Please design the piece that connects a jar's glass lid to its hinge and its latch. The datum is the lid's axis and the mid-plane of a groove round the lid, 105 mm in diameter at its root and 112 mm at its lower lip (R1.5). Forward of a line 46 mm in front of the axis, the lower ledge falls away at 8°, so whatever lies there can flex downward. A glass lug 13 mm wide, with R1.5 corners, fills the groove at the very front, out to 55.2 mm from the axis.

The hinge is two fixed pins of 2.4 mm, in line, 67 mm behind the axis and 13.3 mm below the plane. They reach from 6 mm off the middle to legs whose inner faces are 13 mm off it. At assembly the legs are spread, to let the pins in from the sides, then drawn together and fixed. Hinge pull: 55 N.

At the front, a 2.4 mm bar, 25.6 mm long between its end legs, hooks on 63.3 mm from the axis and pulls down with 60 N, up to 80 N on some jars. It mustn't slip off. The piece should act as the latch's spring. It is washed often. 200,000 a year.

A spring that also grips a groove and forms a hinge suggests one length of wire. I take half-hard 304, 2.4 mm thick, bent on a CNC wire bender: eye, leg, half ring, tongue, half ring, leg, eye.

On the lid, the eyes are centred 11.5 mm off the middle, with 0.4 mm of play on the pins. Their outer faces come within 0.3 mm of the pins' legs, so they cannot spread and the ring cannot leave its groove. Each eye wraps 285°. Where it leaves the flat of the ledge, a rear leg sees 27.5 × 13.6 / 1.36 mm³ = 275 MPa.

The tongue's legs stand 16 mm apart between centres and, where they bend into the ring, clear the lug by 0.6 mm a side, which keeps the lid from turning. Latched, the tongue dips 2.3 mm to form a hollow for the bar, then turns up by 1.7 mm at its tip to hold it. Over the falling ledge, ring and tongue bend together. I estimate up to 500 MPa there at 60 N; that and the 80 N case are to be confirmed on samples.

The model shows the wire's free shape, to which it is bent. Bent as it sits when latched, it would neither grip the groove nor pull on the hinge and the bar. So each half ring is bent 5° further than it sits, the slight bend in each rear leg 10° further, and the bend down into the hollow, on each leg of the tongue, 13° less. Free, the eyes thus stand 5.5 mm off the middle and 1.7 mm higher than on their pins, and the tongue dips 0.8 mm and turns up by 2.6 mm. With these three angles at 0, the program draws the wire as it sits, to check its fit.

The model, in OpenSCAD:

```openscad
// Lid wire, in the free shape to which it is bent; the sizes are those at which it sits when latched.

$fn = 96;
RING_FN = 360;

HEIGHT = 190;
GROOVE_D = 105;
LID_WIRE_UP = 6.2;
GASKET_T = 3;
SQUEEZE = 0.4; // when latched
WIRE = 2.4;
BEND_R = 2.7; // of the centre line
LEAD = 5; // from the end of a ring's arc to the corner of its leg
PLAY = 0.4; // in the pivots, on the diameter
LID_RING_R = (GROOVE_D + WIRE) / 2;
SEAT_Z = HEIGHT + GASKET_T - SQUEEZE;
HINGE_Y = 67;
HINGE_Z = HEIGHT - 4.5;
EYE_X = 11.5;
EYE_R = WIRE + PLAY / 2;
EYE_WRAP = 285;
// the slight bend in the lid wire's legs that carries their preload
ROOT_Y = 58.5;
ROOT_RISE = 0.4;
TONGUE_X = 8;
// the tongue's hollow and its upturned tip
DIP_Y = -56.5;
CROOK_Y = -63.3;
TONGUE_DIP = 2.5;
HOOK_OUT = 3.7;
HOOK_UP = 1.9;

// Preload: the degrees by which a bend is made further (+) or less far (-) than it sits; all at 0 draw the wire as latched
LID_RING_FREE = 5; // each half ring, so that it grips the lid
// for the pull on the hinge and on the bar
ROOT_FREE = 10;
DIP_FREE = -13;

function unit(v) = v / norm(v);

function about_z(v, a) = [v.x * cos(a) - v.y * sin(a), v.x * sin(a) + v.y * cos(a), v.z];

// Where a leg at x leaves a ring, at the rear (1) or front (-1): the arc's end, and the corner on its tangent.
function ring_exit(radius, x, side) =
    let (
        angle = asin(x / norm([radius, LEAD])) + atan(LEAD / radius),
        end = [sin(angle), side * cos(angle), 0] * radius
    )
    [end, end + [-cos(angle), side * sin(angle), 0] * LEAD];

// A path is a list of stations, each a point on the centre line and the direction of the wire there.
function arc(centre, start, direction, angle, fn = $fn) =
    let (out = start - centre, r = norm(out), steps = max(2, ceil(angle * fn / 360)))
    [for (i = [0:steps])
        let (a = angle * i / steps)
        [centre + out * cos(a) + direction * r * sin(a), direction * cos(a) - out / r * sin(a)]];

// A corner rounded to BEND_R.
function bend(before, corner, after) =
    let (
        back = unit(before - corner),
        ahead = unit(after - corner),
        half = acos(back * ahead) / 2,
        setback = BEND_R / tan(half),
        centre = corner + unit(back + ahead) * BEND_R / sin(half)
    )
    arc(centre, corner + back * setback, -back, 180 - 2 * half);

// The rounded corners of a polyline, without its two ends.
function bent_line(points) =
    [for (i = [1:len(points) - 2]) each bend(points[i - 1], points[i], points[i + 1])];

// A point beyond the bend at bend_y in the ring's plane, when that bend is changed by an angle in degrees.
function turned(p, bend_y, a) =
    let (out = p.y - bend_y)
    [p.x, bend_y + out * cos(a) - p.z * sin(a), out * sin(a) + p.z * cos(a)];

eye_z = HINGE_Z - SEAT_Z - LID_WIRE_UP;
eye_centre = turned([EYE_X, HINGE_Y, eye_z], ROOT_Y, ROOT_FREE);

// A point on the eye's centre line, at an angle in degrees from where the leg meets it.
function eye_point(a) =
    turned([EYE_X, HINGE_Y - EYE_R * cos(a), eye_z - EYE_R * sin(a)], ROOT_Y, ROOT_FREE);

hook = turned([0, CROOK_Y - HOOK_OUT, HOOK_UP - TONGUE_DIP], DIP_Y, DIP_FREE);

// Half of the centre line, from the middle of the tongue's tip to the end of the eye.
function lid_wire_path() =
    let (
        rear = ring_exit(LID_RING_R, EYE_X, 1),
        front = ring_exit(LID_RING_R, TONGUE_X, -1),
        tongue = bent_line([
            hook,
            hook + [TONGUE_X, 0, 0],
            turned([TONGUE_X, CROOK_Y, -TONGUE_DIP], DIP_Y, DIP_FREE),
            [TONGUE_X, DIP_Y, 0],
            front[1],
            front[0]
        ]),
        start = atan(front[0].y / front[0].x),
        end = atan(rear[0].y / rear[0].x),
        free_end = end + LID_RING_FREE,
        free_r = LID_RING_R * (end - start) / (free_end - start), // the same length of wire, bent further
        centre = front[0] * (1 - free_r / LID_RING_R),
        ring_end = centre + [cos(free_end), sin(free_end), 0] * free_r,
        ring = arc(centre, front[0], [-sin(start), cos(start), 0], free_end - start, RING_FN),
        leg = bent_line([
            rear[0],
            rear[1],
            [EYE_X, ROOT_Y, 0],
            turned([EYE_X, HINGE_Y - EYE_R, ROOT_RISE], ROOT_Y, ROOT_FREE),
            eye_point(0)
        ]),
        curl = arc(eye_centre, eye_point(0), unit(eye_point(90) - eye_centre), EYE_WRAP),
        // Leg and eye follow the end of the half ring
        shift = ring_end - [cos(free_end), sin(free_end), 0] * LID_RING_R,
        hinge = [for (s = concat(leg, curl))
            [about_z(s[0], LID_RING_FREE) + shift, about_z(s[1], LID_RING_FREE)]]
    )
    concat([[hook, [1, 0, 0]]], tongue, ring, hinge);

// The half path and its mirror image, as one run from eye to eye.
function both_halves(half) = concat(
    [for (i = [len(half) - 1:-1:1])
        let (p = half[i][0], d = half[i][1])
        [[-p.x, p.y, p.z], [d.x, -d.y, -d.z]]],
    half
);

// A normal carried from one direction to the next without twist.
function carried(normal, from, to) =
    unit(normal - (from + to) * (normal * to) / (1 + from * to));

function normals(path, found) =
    let (n = len(found))
    n == len(path)
        ? found
        : normals(path, concat(found, [carried(found[n - 1], path[n - 1][1], path[n][1])]));

// A round wire of diameter d along a path.
module sweep_wire(path, d) {
    sides = $fn / 2;
    last = len(path) - 1;
    across = normals(path, [unit(cross(path[0][1], [0, 0, 1]))]);

    points = [for (i = [0:last])
        let (u = across[i], v = cross(path[i][1], u))
        for (j = [0:sides - 1])
            let (a = 360 * j / sides)
            path[i][0] + (u * cos(a) + v * sin(a)) * d / 2];

    skin = [for (i = [0:last - 1], j = [0:sides - 1])
        let (a = i * sides + j, b = i * sides + (j + 1) % sides)
        each [[a, a + sides, b + sides], [a, b + sides, b]]];

    ends = [
        [for (j = [0:sides - 1]) j],
        [for (j = [sides - 1:-1:0]) last * sides + j]
    ];

    polyhedron(points = points, faces = concat(skin, ends), convexity = 10);
}

sweep_wire(both_halves(lid_wire_path()), WIRE);
```
